- Upright wall across a chiller's condenser. It keeps the air of neighbouring fan pairs apart and carries the roof where two deck sheets meet.
- Datum: middle of the unit, on the coil trays; y across, z up, x along the unit from the face of the coils' tube plates that the wall lies on.
- Upright coils: 82 mm thick, centred at y = ±1058, z = 0 to 1397.
- Leaning coils: 82 × 1397 mm, centred at y = ±465, z = 616, tops 32° inward. A ridge sheet joins their tops at z = 1187; at two walls in five it has a hole for a 6.3 mm screw at x = -20, y = 0.
- Screw points on the coils' tube plates, which the leaning coils lack at every second wall: (±519, 650) and (±994, 698) for 6.3 mm screws; (±885, 79) and (±986, 20) for M8.
- M6 points in the trays: x = 16, y = ±950, except at a condenser's two end walls, which the M8 bolts hold.
- Decks: underside at z = 1524, meeting at x = 30; screwed down 15 mm to either side of that line, at y = 0 and ±500.
- Rails along the roof's sides: channels open toward the unit, 28 mm deep inside; inner edges at y = ±1104, z = 1392 to 1524.
- Load: 2.2 kN at mid-width, from deck, fans and a fitter.
- Outdoors; 600 a year.

Wall and roof beam can be one sheet if it fills the space between the coils and runs on over the ridge. The outline follows the coils 4 mm clear of their fins and stands on two feet beside the upright ones. Above the leaning coils the sheet is still 289 mm high at its lowest place. There 2.2 kN over 1.9 m gives 1.05 kN m; over 2 × 289² / 6 = 27.8 cm³ that is 38 MPa.

Between the upright coils the wall ends at y = ±1013. A wall that kept this width up to the decks would not part the air fully: above each upright coil a gap 91 mm wide and 127 mm high would stay open as far as the side rail, and on into the rail's hollow, 28 mm deep and 124 mm high. So from z = 1401 up, the sheet and its top flange run out to y = ±1100, which lets the wall down between the rails with 4 mm to spare at each side. The side flanges end at z = 1380, clear of the step. The rail's lips keep the sheet out of the hollow; a block of closed-cell foam, 125 mm deep and as high as the hollow, is glued in there before the decks go on. It lies on the coil, laps the sheet's edge by 93 mm and closes the rest, with the 4 mm slit between coil and step.

Folds stiffen the 2 mm sheet and make its joints. A 60 mm top flange has room for a row of screws into each deck. Feet of 30 mm are bolted to the trays, 20 mm edges stiffen the sides, and a small tab lies on the ridge, screwed to it at two walls in five. Clearance holes meet the coils' plates, so where the leaning coils have one, the wall also ties all four coils together.

Galvanised DX51D needs no paint, as everything is screwed. Laser and press brake do the whole part.

The model, in CadQuery:

```python
"""Partition. Closes both plenums between two fan pairs, with a block of foam in each side rail's hollow, ties the four coils together, and is the cross beam under the decks' seam."""

from math import cos, radians, sin, tan
import cadquery as cq

HEIGHT = 2850
FRAME_T = 4
SHEET_T = 2
DECK_T = 3
MID_Z, MID_HIGH = 1125, 200
MID_TOP = MID_Z + MID_HIGH
DECK_Z = HEIGHT - DECK_T
TUBE_PITCH = 31.75
COURSES = 44
COIL_HIGH, COIL_DEEP = COURSES * TUBE_PITCH, 82
PLATE_FACE = 45
EAR_SCREW = 64
TRAY_Z = MID_TOP - FRAME_T
COIL_Z = TRAY_Z + SHEET_T
OUTER_Y, INNER_FOOT_Y, LEAN = 1058, 835, 32
TRAY_SCREW = (18, 950)
COIL_BOLT = (72, 20 - COIL_HIGH / 2)
PARTITION_TOP, PARTITION_EDGE = 60, 20  # its flanges
RAIL_EDGE = 1104  # the inner edges of the side rails' lips
TAPPING_PILOT, TAPPING_CLEAR = 5, 7
FAN_Y = 500
SEAM_SCREW_X = 15
X, Y, Z = cq.Vector(1, 0, 0), cq.Vector(0, 1, 0), cq.Vector(0, 0, 1)
BOTH = (1, -1)


def polar(r, angle):
    return r * cos(radians(angle)), r * sin(radians(angle))


def fold(sheet, a, b, out, toward, leg, t):
    """A flange along the sheet's outer edge a to b, with its reliefs. The sheet ends toward out; leg is measured outside."""
    a, b, r = cq.Vector(*a), cq.Vector(*b), t
    along, back = out.cross(toward), r + t
    across = cq.Plane(origin=min(a, b, key=along.dot) - out * back, xDir=out, normal=along)
    long = (b - a).Length
    relief = (
        cq.Workplane(across)
        .workplane(offset=-back)
        .rect(back, t, centered=False)
        .extrude(long + 2 * back)
    )
    (outer_x, outer_y), (inner_x, inner_y) = polar(r + t, -45), polar(r, -45)
    flange = (
        cq.Workplane(across)
        .moveTo(0, 0)
        .threePointArc((outer_x, back + outer_y), (back, back))
        .lineTo(back, leg)
        .lineTo(r, leg)
        .lineTo(r, back)
        .threePointArc((inner_x, back + inner_y), (0, t))
        .close()
        .extrude(long)
    )
    return sheet.cut(relief).union(flange)


def coil_places():
    """Places of a leaning and an upright coil; the other two mirror them in y."""
    lean_y = INNER_FOOT_Y - COIL_HIGH / 2 * sin(radians(LEAN))
    lean_z = COIL_Z + PLATE_FACE * sin(radians(LEAN)) + COIL_HIGH / 2 * cos(radians(LEAN))
    return [
        cq.Location(cq.Vector(0, lean_y, lean_z), cq.Vector(1, 0, 0), LEAN),
        cq.Location(cq.Vector(0, -OUTER_Y, COIL_Z + COIL_HIGH / 2)),
    ]


def on_coil(k, y, z):
    """A point of coil k, with z counted upward."""
    return cq.Vector(*(coil_places()[k] * cq.Location(cq.Vector(0, y, z))).toTuple()[0])


gap, top = COIL_DEEP / 2 + 4, DECK_Z - COIL_Z
wide, shoulder, seat = OUTER_Y - gap, on_coil(0, gap, COIL_HIGH / 2 + 3), on_coil(0, -PLATE_FACE, COIL_HIGH / 2)
heel, ridge = shoulder.y + (shoulder.z - COIL_Z) * tan(radians(LEAN)), seat.z + SHEET_T - COIL_Z
over, reach = COIL_HIGH + 4, RAIL_EDGE - 4  # the sheet runs out over the upright coils
half = [(seat.y - 3, ridge), (shoulder.y, shoulder.z - COIL_Z), (heel, 0), (wide, 0), (wide, over), (reach, over), (reach, top)]

plate = cq.Workplane("YZ").polyline(half + [(-y, z) for y, z in reversed(half)]).close().extrude(SHEET_T)

# top flange, with the deck seam's screws
plate = fold(plate, (0, -reach, top), (0, reach, top), Z, X, PARTITION_TOP, SHEET_T)
plate = plate.cut(
    cq.Workplane("XY", origin=(PARTITION_TOP / 2, 0, top))
    .rarray(2 * SEAM_SCREW_X, FAN_Y, 2, 3)
    .circle(TAPPING_PILOT / 2)
    .extrude(-SHEET_T)
)

# ridge flange
plate = fold(plate, (SHEET_T, -40, ridge), (SHEET_T, 40, ridge), -Z, -X, 36, SHEET_T)
plate = plate.cut(
    cq.Workplane("XY", origin=(-SHEET_T - TRAY_SCREW[0], 0, ridge))
    .circle(TAPPING_CLEAR / 2)
    .extrude(SHEET_T)
)

# foot and side flanges
for s in BOTH:
    plate = fold(plate, (0, s * (heel + 20), 0), (0, s * wide, 0), -Z, X, 30, SHEET_T)
    plate = fold(plate, (0, s * wide, 40), (0, s * wide, 1380), Y * s, X, PARTITION_EDGE, SHEET_T)  # ends clear of the step over the coil
plate = plate.cut(
    cq.Workplane("XY")
    .pushPoints([(TRAY_SCREW[0] - SHEET_T, s * TRAY_SCREW[1]) for s in BOTH])
    .circle(TAPPING_CLEAR / 2)
    .extrude(SHEET_T)
)

# coil screws and bolts
for d, place in ((TAPPING_CLEAR, (EAR_SCREW, 0)), (9, COIL_BOLT)):
    points = [on_coil(k, *place) for k in range(2)]
    plate = plate.cut(
        cq.Workplane("YZ")
        .pushPoints([(s * p.y, p.z - COIL_Z) for p in points for s in BOTH])
        .circle(d / 2)
        .extrude(SHEET_T)
    )

result = plate
```
